- Clamps the octagonal peg of a microphone arm in its socket, by finger force alone; backing it off must free the peg.
- Distances from the socket's axis, along the screw: peg's flat at 3.25 mm; steel plate tapped M4 from 4.9 to 7.9 mm; outer surface of the plastic head at 12 mm.
- The peg can shift 0.13 mm away from the screw before it meets the far wall.
- The hole through the head clears an M4 thread.
- Tightening torque: up to 0.3 N m.
- It is in plain sight and handled with damp fingers.
- 20,000 a year.

Fingers, damp and a visible place suggest nickel-plated brass. At this volume, cold heading with a rolled thread and knurl wastes less metal than turning. C260 is ductile enough for it, but not from 3.5 mm wire: the knob holds about 310 mm3, or 9 diameters of that wire, and two blows upset only about 4.5. So it is headed from 5 mm wire, of which it takes 3.2 diameters; the shank is extruded to 3.5 mm, and the blank annealed before thread and knurl are rolled.

The shank is 10 mm long. With its tip on the peg, the knob's underside stands 13.25 mm from the axis, 1.25 mm off the head. About 1.1 mm is left once the peg has shifted, so the screw always clamps the peg and never the plastic.

The knob is 11 mm across and 4 mm high, with 40 knurls 0.35 mm deep and a shallow dish in its face. At 0.3 N m the thrust is about 0.3 / (0.2 x 0.004) = 375 N, or 43 MPa in the thread's 8.8 mm2.

The last 1.1 mm under the knob stays at the rolling blank's 3.5 mm, because a rolled thread can't run up to the head. The tip tapers to 3 mm to start in the plate.

The part in FreeCAD (millimetres):

```python
"""Thumbscrew. z = 0 is the knob's underside, 13.25 mm from the socket's axis with the tip on the peg; z points away from that axis."""

import math

import FreeCAD as App
import Part
from FreeCAD import Vector

KNOB_D, KNOB_H, KNOB_EDGE, DISH_D, DISH_DEPTH, KNURLS, KNURL_DEPTH = 11, 4, 0.6, 8.4, 0.8, 40, 0.35
SCREW_D, SCREW_PITCH, SCREW_L, TIP_D, RUN_OUT = 4, 0.7, 10, 3, 1.1  # M4
SHANK_D = SCREW_D - 0.65 * SCREW_PITCH
KNOB_PROFILE = [(SHANK_D, 0), (KNOB_D - 1, 0), (KNOB_D + 0.2, KNOB_EDGE), (KNOB_D + 0.2, KNOB_H - KNOB_EDGE), (KNOB_D - 1, KNOB_H),
                (DISH_D, KNOB_H), (DISH_D - 1.2, KNOB_H - DISH_DEPTH)]
KNURL = [Vector((KNOB_D / 2 - k % 2 * KNURL_DEPTH) * math.cos(math.pi * k / KNURLS),
                (KNOB_D / 2 - k % 2 * KNURL_DEPTH) * math.sin(math.pi * k / KNURLS), -SCREW_L) for k in range(2 * KNURLS)]


def turned(outside):
    """A round piece from its outside."""
    points = [Vector(0, 0, outside[0][1]), *[Vector(d / 2, 0, z) for d, z in outside], Vector(0, 0, outside[-1][1])]
    face = Part.Face(Part.makePolygon(points + points[:1]))
    return face.revolve(Vector(0, 0, 0), Vector(0, 0, 1), 360)


shank = [(TIP_D, -SCREW_L), (SCREW_D, 0.5 - SCREW_L), (SCREW_D, -RUN_OUT), (SHANK_D, -RUN_OUT)]
knurl = Part.Face(Part.makePolygon(KNURL + KNURL[:1])).extrude(Vector(0, 0, 2 * SCREW_L))
screw = turned(shank + KNOB_PROFILE).common(knurl)

result = screw
Part.show(result)
```
